The cap closes one end of a round aluminium oven that keeps a sensor at 45 °C. Coordinates are from the oven's axis, seen from outside, x to the right and y up, in mm.

- It sits flush in a tube of 57 bore and 3.25 wall, and takes its heat from there through conducting paste.
- Three countersunk M3 × 8 screws come in through that wall at 90, 210 and 330 degrees from x, 4.5 from the outer face.
- At assembly it slides over a hexagon nut on the axis, 19.05 across flats.
- A thermistor and a thermal cut-out, each with an M4 stud 6 long and a 10 mm hexagon, screw in from outside at (−10, −17) and (10, −17). They must read the oven's own temperature, and their studs may not reach the board behind.
- A cable with its plug needs a round passage of 14 at (−17, 10).

Yearly need: 600.

Both probes have to feel the oven and not the air, so the cap is a solid aluminium disc, turned and then drilled and tapped. Its diameter is 56.9 mm, which leaves 0.1 mm in the bore for paste.

Thickness is 8 mm for two reasons. The M4 studs, 6 mm long, end 2 mm short of the inner face. And the M3 holes in the rim, 4.5 mm from the outer face, keep 2 mm of metal on their thinner side. Those holes are 6 mm deep. The screws pass 3.3 mm of wall and gap, so 4.7 mm of thread is left to hold.

The nut measures 22 mm across its corners, so the centre bore is 23 mm. With the 14 mm cable passage where it has to be, only 1.2 mm of metal stays between the two. I accept that thin web because it carries no load, and both probes sit below the centre bore, well away from it.

The part in CadQuery (millimetres):

```python
"""Oven cap. Its bore passes over the face seal nut."""

import cadquery as cq

PLAY = 0.1
SHELL_BORE = 57
CAP_T = 8
CAP_TAP = 6
SINK_IN = 4.5
CAP_BORE = 23
SHELL_TURN = 90
PLUG_AT, PLUG_D = (-17, 10), 14
PROBES = [(-10, -17), (10, -17)]
CAP_D = SHELL_BORE - PLAY


def radial(d, z):
    """The three screw places round an end of the oven, z pointing outward."""
    return [
        cq.Location((0, 0, 0), (0, 0, 1), SHELL_TURN + a)
        * cq.Location((d / 2, 0, z), (0, 1, 0), 90)
        for a in (0, 120, 240)
    ]


tap = cq.Solid.makeCylinder(3 / 2, CAP_TAP, cq.Vector(0, 0, 0), cq.Vector(0, 0, -1))

result = (
    cq.Workplane("XY")
    .circle(CAP_D / 2)
    .circle(CAP_BORE / 2)
    .pushPoints(PROBES)
    .circle(4 / 2)
    .pushPoints([PLUG_AT])
    .circle(PLUG_D / 2)
    .extrude(CAP_T)
    .pushPoints(radial(CAP_D, CAP_T - SINK_IN))
    .cutEach(lambda loc: tap.moved(loc))
)
```
